We need the upright that joins a rover's hull to its torso and camera mast. Four a year, outdoors in dust.

Datum: the hull's front wall, the ground and the centreline.
- The rear joins the hull wall, which spans heights 531 to 872 mm.
- A seat for the waist, 110 mm wide, lies 160 mm ahead of the wall at heights 604 to 696. It brings 380 N m of forward moment and 229 N m of twist.
- The mast's base plate lies on top, at 1,041 mm; the mast adds up to 200 N m.
- A 4 mm sole plate with a 7 mm drain hole is welded on underneath and closes the lower end.
- Leads enter from the hull at height 800 through a 32 mm grommet hole. They leave in front at 547 (20 mm hole) and on the left at 985, 126 mm ahead of the wall (20 mm).
- A 90 mm square camera sits in front at height 458, with a 14 mm lead hole and two M4 screws at ±36 mm.

Stay at least 350 mm above the ground.

Twist from the waist, bending from torso and mast, and leads that need a covered way all point to a closed tube. I saw it from 160 x 120 x 4 mm box section in 6061-T6, which welds to the hull and needs only drilling.

The 160 mm side spans from hull wall to waist seat. The 120 mm width leaves 5 mm beside the 110 mm seat for its weld. Bending is mild: 380 + 200 N m over a section modulus of 102,000 mm3 gives 6 MPa, and the twist adds under 2 MPa of shear. So strength doesn't set the wall. At 4 mm it takes the camera's M4 threads directly and is easy to weld.

The tube runs from 407 to 1,041 mm. Its lower end lies just below the camera, well above the 350 mm limit. All lead holes are drilled in a jig.

The part in FreeCAD (millimetres):

```python
"""Column. x points forward from 434 mm behind the hull's front wall, y to the left from the centreline, z up from the ground."""

import FreeCAD as App
import Part
from FreeCAD import Vector


class Cartridge:
    """One size of joint. z runs from the middle of the housing's web toward the output."""

    def __init__(self, stack, overhang):
        self.stack = stack
        self.overhang = overhang  # end windings

    z_stack = property(lambda c: -WEB / 2 - 0.5 - c.overhang)
    z_shield = property(lambda c: c.z_stack - c.stack - c.overhang - 1)
    z_brake = property(lambda c: c.z_shield - SHIELD_T)
    z_tail = property(lambda c: c.z_brake - BRAKE_L)
    z_board = property(lambda c: c.z_tail - BOARD_LIFT)


WEB = 10
SHIELD_T = 4.5
BRAKE_L = 10
BOARD_LIFT = 9
LARGE = Cartridge(stack=13, overhang=5.5)
WAIST_PORT = 15
HULL_X = (-470, 434)
GROMMET_D = 14
HARNESS_D = 32
HARNESS_Z = 800
COLUMN_X = (HULL_X[1], HULL_X[1] + 160)
COLUMN_W = 120
COLUMN_Z = (407, 1041)
COLUMN_WALL = 4
HAZARD_Z = 458
MAST_PORT = (560, 985)
MAST_GROMMET_D = 20
WAIST_Z = 616
X = Vector(1, 0, 0)
Y = Vector(0, 1, 0)


def both(half, middle=0):
    return middle - half, middle + half


def drill(shape, places, d, depth):
    """Each place is a point on a face and the way out of the material."""
    return shape.cut([Part.makeCylinder(d / 2, depth, point, way * -1) for point, way in places])


def rounded_bar(w, h, length, r, base):
    """An upright bar with rounded corners, centred on its base point."""
    bar = Part.makeBox(w, h, length, base - Vector(w / 2, h / 2, 0))
    upright = [e for e in bar.Edges if e.BoundBox.ZLength > length / 2]
    return bar.makeFillet(r, upright)


def box_section(w, h, wall, length, base):
    outside = rounded_bar(w, h, length, wall + 1, base)
    inside = rounded_bar(w - 2 * wall, h - 2 * wall, length, 1, base)
    return outside.cut(inside)


def hazard_screws(x):
    return [(Vector(x, y, HAZARD_Z), X) for y in both(36)]


COLUMN_L, COLUMN_MIDDLE, WAIST_PORT_Z = COLUMN_X[1] - COLUMN_X[0], sum(COLUMN_X) / 2, WAIST_Z + LARGE.z_board - WAIST_PORT
MAST_PORT_FRAME = (Vector(MAST_PORT[0], COLUMN_W / 2, MAST_PORT[1]), Y)

column = box_section(COLUMN_L, COLUMN_W, COLUMN_WALL, COLUMN_Z[1] - COLUMN_Z[0], Vector(COLUMN_MIDDLE, 0, COLUMN_Z[0]))
column = drill(column, [(Vector(COLUMN_X[0], 0, HARNESS_Z), X * -1)], HARNESS_D, COLUMN_WALL)
column = drill(column, [(Vector(COLUMN_X[1], 0, HAZARD_Z), X)], GROMMET_D, COLUMN_WALL)
column = drill(column, [MAST_PORT_FRAME, (Vector(COLUMN_X[1], 0, WAIST_PORT_Z), X)], MAST_GROMMET_D, COLUMN_WALL)
column = drill(column, hazard_screws(COLUMN_X[1]), 4, COLUMN_WALL)

result = column
Part.show(result)
```
